Two of these join the grids of a grill grate at the rear, 100,000 a year in all. Each holds two parallel 4.5 mm bars together and lets them turn, and lets the upper one rise from 12.4 mm above the lower between centres, shut and empty, as thick food pushes them apart. Welded rods leave it 22.5 mm of free length along the bars. The rods' food sides lie 4.45 mm from the bar centres, and the handle shanks' 6.25 mm. Food is 10 to 20 mm thick, and thin pieces should be clamped too. The pull on one link is estimated at 20 N. It hangs over embers, and goes on after both grids are finished.

Thick food wants a long link and thin food a short one, because the link clamps only when taut. I settle on an oval 29 mm long inside. The bars can then stand 24.5 mm apart, which leaves 15.6 mm between rods and 12 mm between shanks. Food of 20 mm must be pressed down there, and food under about 16 mm is not clamped.

The link is 2.5 mm S355 wire, bent open, zinc plated in a barrel and curled shut round the bars. Its ends lap side by side round one end of the oval, 0.5 mm apart, so a 4.5 mm bar cannot slip out. The ends have a 3.75 mm inside radius, in which the bars turn freely. With 10 N in each flank, at most 8.6 mm from the line of pull, bending stays below 56 MPa.

The model, in FreeCAD:

```python
"""Hinge link."""

from math import radians, sin, tan

import FreeCAD as App
import Part
from FreeCAD import Vector

ROD_D = 2.5  # the link's wire
END_CHAMFER = 0.4
LINK_LENGTH = 29  # inside; upright, it leaves 15.6 for the food between the rods and 12 between the shanks
LINK_TAPER = 26
LINK_END_R, LINK_SIDE_R = 5, 20
LINK_PITCH = 3
LINK_A = (LINK_LENGTH + ROD_D) / 2 - LINK_END_R + LINK_END_R / sin(radians(LINK_TAPER))
LINK_B = LINK_A * tan(radians(LINK_TAPER))
LINK = ([Vector(x * LINK_A, turn * LINK_PITCH, z * LINK_B) for x, turn, z in
         [(0.5, -0.625, -0.5), (1, -0.5, 0), (0, -0.25, 1), (-1, 0, 0), (0, 0.25, -1), (1, 0.5, 0), (0.5, 0.625, 0.5)]],
        [LINK_END_R, LINK_SIDE_R, LINK_END_R, LINK_SIDE_R, LINK_END_R])


def filleted_path(corners, radii):
    """Polyline through the corners, each inner corner rounded to its radius."""
    edges = []
    start = corners[0]
    for before, corner, after, r in zip(corners, corners[1:], corners[2:], radii):
        u = (before - corner).normalize()
        v = (after - corner).normalize()
        half = u.getAngle(v) / 2
        arc_start = corner + u * (r / tan(half))
        arc_mid = corner + (u + v).normalize() * (r / sin(half) - r)
        arc_end = corner + v * (r / tan(half))
        edges.append(Part.LineSegment(start, arc_start).toShape())
        edges.append(Part.Arc(arc_start, arc_mid, arc_end).toShape())
        start = arc_end
    edges.append(Part.LineSegment(start, corners[-1]).toShape())
    return Part.Wire(edges)


def bent_wire(d, corners, radii):
    direction = corners[1] - corners[0]
    profile = Part.Wire(Part.makeCircle(d / 2, corners[0], direction))
    rod = filleted_path(corners, radii).makePipeShell([profile], True, False)
    end_edges = [edge for face in rod.Faces if isinstance(face.Surface, Part.Plane) for edge in face.Edges]
    return rod.makeChamfer(END_CHAMFER, end_edges)


result = bent_wire(ROD_D, *LINK)
Part.show(result)
```
